- What it holds: a robot's main toggle switch, its motor-stop rocker and its battery socket, in reach from behind.
- Where it stands: upright between two metal plates 35.5 mm apart. The lower is 3 mm thick, the upper 2 mm. Each has two openings of 10.6 x 4.4 mm, centred at x ±15. The upper plate goes on last. The battery lies flat on it, over the openings.
- Datum for the rest: midway between the lower plate's openings, at its top face. Places are (x, height), with x to the right as seen from behind.
- Toggle at (-12, 9): M6 bush 6 mm long, 2 mm nut, body 13 x 8 mm.
- Rocker at (11, 9): snaps into a 19 x 12.7 mm cut-out in a 2 mm panel.
- Socket at (-4, 25): body 16 x 8.4 mm, with M2.5 nuts in its ears 25 mm apart.
- Use: the battery plug is pushed and pulled by hand several times a day.
- Number: 6 a year.

The two plates already have openings and close on each other, so the panel needs no screws of its own. Two tenons, 10 mm wide, enter each plate, the lower by 1.8 mm and the upper by 1.4 mm. The body is 35.1 mm tall, 0.4 mm short, so the panel never holds the plates apart. But it can ride up by that 0.4 mm, and upper tenons that entered by 1.8 mm too would then stand 0.2 mm proud of their 2 mm plate, against the battery. So they are 0.4 mm shorter, and stay at least 0.2 mm below its far side.

The plug's push and pull bend the panel, which asks for thickness; the switches ask for 2 mm. I make it 4 mm and sink two pockets into the inner face, 15 x 10 mm and 23 x 14.7 mm, that thin it to 2 mm only where the switches grip. The socket keeps the full 4 mm.

Six a year don't pay for a mould, so it is printed solid in ABS. It lies on its outer face: the pockets open upward without support, and the layers run along the panel, the strong way against the plug.

The part in build123d (millimetres):

```python
"""Switch panel."""

from collections import namedtuple
from functools import cache
from build123d import *

M25_CLEAR = 2.7
SHEET = 2
PINCH = 0.04
Servo = namedtuple("Servo", "size model width length depth nose edge lug_x lug_rows horn horn_circle horn_thread grams holding stall amps speed")
MEDIUM = Servo("Medium", "Dynamixel RX-28", 35.6, 50.6, 35.5, 12, 1, 15, (7, 24), 22, 16, 2, 72, 3.6, 3, 1.5, 410)
PANEL_WIDE = 52
PANEL_THICK = 4
PANEL_TENON = 10
PANEL_TENON_X = 15
TOGGLE_AT, ROCKER_AT, SOCKET_AT = (-12, 9), (11, 9), (-4, 25)       # x and height on the panel
ROCKER_CUT = (19, 12.7)
SOCKET_CUT = (16, 8.4)
SOCKET_BOLTS = [(s * 12.5, 0) for s in (1, -1)]
BUSH = 6


def moved(points, x=0, y=0):
    return [(u + x, v + y) for u, v in points]


def holes(points, d):
    """Round holes in the open sketch."""
    with Locations(*points):
        Circle(d / 2, mode=Mode.SUBTRACT)


@cache
def make_switch_panel():
    """Stands by its tenons between the two plates. y is the height above the lower plate; z = 0 is the inner face, and z runs outward. Pockets thin it to what the two switches grip."""
    tall = MEDIUM.depth - 0.4               # it can ride up by this 0.4, so the upper tenons end that much lower
    with BuildPart() as panel:
        with BuildSketch():
            Rectangle(PANEL_WIDE, tall, align=(Align.CENTER, Align.MIN))
            with Locations((0, tall / 2)), GridLocations(2 * PANEL_TENON_X, 0, 2, 1):
                Rectangle(PANEL_TENON, tall + 2 * (SHEET - 0.2))
            holes([TOGGLE_AT], BUSH + 0.2)
            holes(moved(SOCKET_BOLTS, *SOCKET_AT), M25_CLEAR)
            for at, (wide, high), play in ((ROCKER_AT, ROCKER_CUT, -PINCH), (SOCKET_AT, SOCKET_CUT, 0.4)):
                with Locations(at):
                    Rectangle(wide + play, high + play, mode=Mode.SUBTRACT)
        extrude(amount=PANEL_THICK)
        with BuildSketch():
            with Locations(TOGGLE_AT):
                RectangleRounded(15, 10, 1)
            with Locations(ROCKER_AT):
                RectangleRounded(ROCKER_CUT[0] + 4, ROCKER_CUT[1] + 2, 1)
        extrude(amount=PANEL_THICK - SHEET, mode=Mode.SUBTRACT)
    return panel.part


result = make_switch_panel()
```
